- Closes one long side of a rover's body, 770 x 262 mm.
- Datum: middle of that side; x to the rear, y up, mm.
- Frame: its bead covers the outer 6 mm all round, with inside corners of radius 2.5. Seats for the wall lie 1.5 behind the outer face, which should end flush.
- M3 threads in the frame: x 0, ±117, ±238 at y ±119; (±373, 0); and at each corner 18/12, 31/12 and 12/21 in from the end and the long edge.
- Inner uprights: M3 threads at x -117 and 140, y 0 and ±103.
- Cable grommet at (0, -78): seat 44, groove 1.5.
- Two boxes inside, 0.17 kg each: M3 at (-298, 6), (-230, 6), (226, 68), (294, 68).
- A hand may push with 100 N.
- Four a year, half of them for the left side.

Frame and grommet both ask for 1.5 mm, so the wall is a flat sheet of that thickness. I choose 5052-H32, laser-cut with all its holes in one go, which needs no tooling.

It measures 757.6 x 249.6 mm. That leaves 0.2 at the frame's bead on every side, and the corners have a radius of 3. The 34 screw holes are 3.4 mm, so an M3 screw still finds its thread when frame and sheet are a little off.

The uprights divide the wall into bays of about 257 x 238 mm. A 100 N push in the middle of one bends the sheet about 3 mm, by a flat-plate sum, and it springs back.

I keep it flat, with no countersinks or folds, so one piece serves left and right. Both faces get a 0.3 mm chamfer on the router, since hands meet these edges, and then a satin anodised finish.

CAD program (CadQuery, mm):

```python
"""Side wall."""

import cadquery as cq

SIDES = (1, -1)
CLEARANCE = {3: 3.4, 4: 4.5, 5: 5.5, 6: 6.6, 8: 9.0}


def grid(xs, ys):
    return [(x, y) for x in xs for y in ys]


def both(size):
    return (-size, size)


BODY_L = 770
BODY_H = 262
BODY_Z = 436
PANEL_T = 1.5
BEAD = 6
PANEL_GAP = 0.2
PANEL_CORNER = 3
SCREW_LINE = 12  # panel screws, in from the body's edges
CORNER_WALL_SCREWS = [(18, SCREW_LINE), (31, SCREW_LINE), (SCREW_LINE, 21)]  # along the wall, and down
SIDE_WALL_SCREWS = (-238, -117, 0, 117, 238)
RIB_Y = (-117, 140)
RIB_SCREWS = (-103, 0, 103)
BODY_MID = BODY_Z + BODY_H / 2
PORT_D = 44
PORT_Z = 489
WALL_UNITS, WALL_UNIT_PITCH = {"front": (-264, 573), "rear": (260, 635)}, 68  # middle of each box: x, and height over the ground, as in BODY_Z and PORT_Z

INSET = 2 * (BEAD + PANEL_GAP)


def wall_screws(width, along):
    at_corners = [(side * (width / 2 - u), end * (BODY_H / 2 - v)) for side in SIDES for end in SIDES for u, v in CORNER_WALL_SCREWS]
    return at_corners + grid(along, both(BODY_H / 2 - SCREW_LINE)) + grid(both(width / 2 - SCREW_LINE), [0])


SIDE_WALL_SPOTS = wall_screws(BODY_L, SIDE_WALL_SCREWS) + grid(RIB_Y, RIB_SCREWS)
WALL_UNIT_SPOTS = [(y + step, z - BODY_MID) for y, z in WALL_UNITS.values() for step in both(WALL_UNIT_PITCH / 2)]


result = (
    cq.Workplane("XY")
    .box(BODY_L - INSET, BODY_H - INSET, PANEL_T, centered=(True, True, False))
    .edges("|Z")
    .fillet(PANEL_CORNER)
    .faces(">Z")
    .workplane(origin=(0, 0, 0))
    .pushPoints(SIDE_WALL_SPOTS + WALL_UNIT_SPOTS)
    .hole(CLEARANCE[3])
    .faces(">Z")
    .workplane(origin=(0, 0, 0))
    .pushPoints([(0, PORT_Z - BODY_MID)])
    .hole(PORT_D)
)
```
